A battery gauge of four lamps must be read through the top of a cover, by someone who looks down from ahead, but its lamps shine forward.

- Datum: x forward from the robot's middle, y sideways, z up from the floor, in mm.
- The lamps sit on an upright board, front face at x = 169.1, top edge at z = 96, one behind each window.
- The cover above has four round-ended windows, 6.5 long in x and 3.5 wide, centred at x = 174 and y = -15, -5, 5 and 15. They pass through from z = 97.7 to the outer face at z = 103. A deck hangs over them, with its underside at z = 118 and its front edge at x = 184, so they are seen only from ahead, at most 56 degrees above level.
- The light should look even, in one colour, and the windows should be closed flush.
- No load; dry indoor use. 120 a year.

One piece does both jobs: it turns the light upward and fills the windows. It is printed in tinted, diffusing resin, which passes light and spreads the bright point of each lamp. It also sends some of the light forward, out from under the deck.

Four stubs, 6 x 3 and 5.3 long, end flush with the cover's face. They are 0.25 smaller than the windows all round, which is room for glue.

Under them lies a prism 38 wide, which joins the stubs so that they go in together. Its upright rear face stands 1.9 mm in front of the board and reaches 8 mm below the cover, to catch the lamps near the board's top edge. A 45 degree face opposite turns light that travels forward straight up into the stubs. It spans z = 89.7 to 94.7, so the lamps' middles belong at about z = 92, 4 mm below the board's edge. The prism is 6 mm deep in x, as long as the stubs, so the turned light meets them over nearly their whole length.

Three slits 1 mm wide part the prism between the lamps, at y = -10, 0 and 10. They are cut from below to 1 mm under the cover and painted black inside; the prism's other faces stay free of paint. Without the slits, the prism leads light from a lit lamp to its neighbours. From the rear face to a stub's foot the light crosses 9 mm of resin, and the next stub begins 8.5 mm to the side. With a refractive index of 1.5, a ray that leaves the lamp 60 degrees off its axis lands 9.7 mm to the side, and the diffusing resin scatters more. An unlit window then glows beside a lit one, and the charge can be misread. With the slits, that ray ends on a black wall 4.5 mm to the side. The 1 mm that is left above them still joins the stubs, and a ray that the 45 degree face turns upward moves at most 0.9 mm sideways in it, too little to cross a slit. Through the air between board and prism, only light more than 71 degrees off a lamp's axis gets past a slit, which is under 3% of a plain lamp's light to each side.

The part in CadQuery (millimetres):

```python
"""Gauge lens."""

import cadquery as cq

SLOT_LOW = 103
COVER_RIM = 5.3
GAUGE_X, GAUGE_LIGHTS = 174, [-15, -5, 5, 15]
SLIT_W, WEB = 1, 1  # WEB: what the slits leave under the cover

under = SLOT_LOW - COVER_RIM

lights = (
    cq.Workplane("XY", origin=(0, 0, SLOT_LOW))
    .pushPoints([(GAUGE_X, y) for y in GAUGE_LIGHTS])
    .slot2D(6, 3)
    .extrude(-COVER_RIM)
)

# a prism that turns the light upward
prism = (
    cq.Workplane("XZ")
    .polyline([
        (GAUGE_X - 3, under),
        (GAUGE_X + 3, under),
        (GAUGE_X + 3, under - 3),
        (GAUGE_X - 2, under - 8),
        (GAUGE_X - 3, under - 8),
    ])
    .close()
    .extrude(GAUGE_LIGHTS[-1] + 4, both=True)
)

# slits, painted black inside, that keep a lamp's light from the next window
slits = (
    cq.Workplane("XY", origin=(0, 0, under - WEB))
    .pushPoints([(GAUGE_X, (a + b) / 2) for a, b in zip(GAUGE_LIGHTS, GAUGE_LIGHTS[1:])])
    .rect(8, SLIT_W)
    .extrude(-10)
)

result = prism.union(lights).cut(slits)
```
